Lamp changes start by pulling out a 7 kg drawer, and I'd like something to pull it by. The drawer's folded sides run forward as two 3 mm sheet ears, 356 mm apart inside. Each has a clearance hole for an M4 x 12 screw from outside; both holes are on one axis, 51 mm in front of the drawer's floor edge. The lamp leads loop round that edge and stand out about 15 mm from it. A cover closes 10 mm beyond that axis. The ears are thin and shouldn't spread or fold when pulled. Somebody will sooner or later lift the whole drawer by it, so count on 70 N in the middle. It is used every 2,000 hours and is hidden otherwise. Make it cheap; 40 a year.

A plain round bar between the ears does both jobs: it gives a grip and ties the two thin sheets together. I cut it from 12 mm 6061 bar, face it to 356 mm and tap both ends M4 on the lathe, then anodise it.

After the 3 mm ear, 9 mm of each screw is left; the thread is 10 mm deep. The faced ends sit flat on the ears and keep them square.

At 12 mm the bar stays 4 mm clear of the cover. Behind it are 45 mm to the floor edge; the lamp leads take 15 mm of that, which leaves about 30 mm for fingers. Lifting the drawer gives 70 x 356/4 = 6,200 N mm, over a section modulus of 170 mm³ that is 37 MPa, a small part of what 6061-T6 bears.

CAD program (CadQuery, mm):

```python
"""Drawer handle."""

import cadquery as cq

TRAY_L = 362
TRAY_T = 3
PULL_D = 12  # the handle between the ears
PITCH = {2: 0.4, 3: 0.5, 4: 0.7, 5: 0.8, 8: 1.25}
PX = (1, 0, 0)
SIDES = (1, -1)


def drill(body, screws, d, depth):
    """Holes under the screws, to a depth below their heads."""
    for screw in screws:
        body = body.cut(cq.Workplane(screw).circle(d / 2).extrude(-depth))
    return body


def tap(body, screws, m, length):
    """Blind threads for screws of that length, with the core hole running on."""
    body = drill(body, screws, m, length + 1.5 * PITCH[m])
    return drill(body, screws, m - PITCH[m], length + 3 * PITCH[m])


DRAWER_SCREWS = [cq.Plane((0, 0, z * TRAY_L / 2), PX, (0, 0, z)) for z in SIDES]

handle = cq.Workplane("XY").circle(PULL_D / 2).extrude(TRAY_L / 2 - TRAY_T, both=True)
handle = tap(handle, DRAWER_SCREWS, 4, 12)

result = handle
```
